On a floor jack, the saddle that touches the car turns on a 31.7 mm stem, which reaches 28 mm down from the carrier's top face. This part guides that stem. It is fixed in the carrier's top, an 8 mm plate on a 6 mm one, both of weldable structural steel, with holes cut to suit it. The saddle rests on the top face, partly on a 36 mm collar round the stem, so nothing may stand above that face. Below, the part hangs in a 48 mm wide slot in the lifting arm, and a cross pin passes 35 mm under the top face. When the car bears on one edge of the saddle, the stem is tipped with about 0.7 kNm. Dirt and water get in. The yearly need is 4,000.

Tipping is the hard case. The stem presses near the top and bottom of the bore, about 19 mm apart, so 0.7 kNm gives some 37 kN at each. Two plates 14 mm thick would be too short a guide, so the bush is 30 mm long. That covers the stem's 28 mm and stays 5 mm above the cross pin.

The bore is 32 mm, which leaves 0.3 mm of play for a saddle that is turned by hand. The outside is 44 mm, with 2 mm to each side of the arm's slot. The 6 mm wall carries the lower force where the bush hangs below the plates: roughly 37 kN x 9 mm on a section modulus of 6,020 mm3, or about 55 MPa in bending. Shear is the harder on so short an overhang: 37 kN on the ring's 716 mm2 peaks near 100 MPa, which counts as about 175 MPa in tension, or half of what S355 bears before it yields.

It is turned from S355, because it is welded to plates of similar steel. The top outer edge has a 3 mm chamfer, which is filled with weld and dressed flush, so that saddle and collar sit flat.

CAD program (CadQuery, mm):

```python
"""Saddle bush. z = 0 is its lower end; the carrier's top face is at z = 30."""

import cadquery as cq

BUSH_D, BUSH_BORE, BUSH_L, BUSH_WELD = 44, 32, 30, 3  # the saddle's stem turns in it

result = (
    cq.Workplane("XY")
    .circle(BUSH_D / 2)
    .extrude(BUSH_L)
    .faces(">Z")
    .edges()
    .chamfer(BUSH_WELD)  # the weld to the top plate is dressed flush
    .cut(cq.Workplane("XY").circle(BUSH_BORE / 2).extrude(BUSH_L))
)
```
